- Upright body of a condenser that catches oil from a diffusion pump's exhaust.
- Datum: axis of the level backing arm, a 42.4 mm tube that enters from one side and ends 28 mm from the can's axis.
- Floor: a disc 71.8 mm across and 3 mm thick, upper face 21.5 mm below the datum.
- Lid: 76 mm across, seated 118 mm above the datum, with a spigot 71.3 mm across and 3 mm long.
- Inside: three baffle discs of 70 mm diameter.
- Outside: a 10 mm water tube winds round it, 76.4 mm across inside, its middle rising from 35.5 to 116 mm above the datum.
- Loads: 1 bar from outside, and 100 N sideways from a hose 150 mm above the datum.
- Make 300 a year.

A stock tube does this job with two cuts and one milled hole. In 304L, 76.1 × 2 mm fits everything round it: its 72.1 mm bore leaves 0.3 mm of play for the floor, 0.8 mm for the lid's spigot and about 1 mm all round the discs, and the water tube lies close enough outside to braze.

It is 148 mm long. The lower end stands 5.5 mm below the floor's underside, so the floor can be welded from below against a standing rim.

The arm's hole is 42.7 mm wide, 30 mm above the lower end, and gives the tube 0.3 mm of play.

Just above the hole the hose bends the can with 100 N × 0.129 m = 13 Nm, even if nothing else holds the top. Over the ring's 8,400 mm³ that is 1.5 MPa. How the wall bears the bending round the hole itself is to be tested.

The model, in build123d:

```python
"""Condenser can.

The origin lies on the can's axis at its lower end, 30 mm below the arm's axis, which is the brief's datum.
ARM_Z and CAN_Z are heights in the pump; only their difference counts here.
"""

from build123d import *

UP = (Align.CENTER, Align.CENTER, Align.MIN)
CUT = Mode.SUBTRACT
WALL = 2
WINDOW_PLAY = 0.3
ARM_Z = 169
ARM_D = 42.4
CAN_D = 76.1
CAN_Z = 139
CAN_H = 148


def radial(azimuth, r, z):
    """A place whose z axis points away from the can's axis, with y up."""
    return Rot(0, 0, azimuth) * Pos(r, 0, z) * Plane.YZ.location


def tube(d, wall, length):
    with BuildPart() as body:
        Cylinder(d / 2, length, align=UP)
        Cylinder(d / 2 - wall, length, align=UP, mode=CUT)
    return body.part


with BuildPart() as can:
    add(tube(CAN_D, WALL, CAN_H))
    with Locations(radial(180, CAN_D / 2, ARM_Z - CAN_Z)):
        Hole((ARM_D + WINDOW_PLAY) / 2, 15)

result = can.part
```
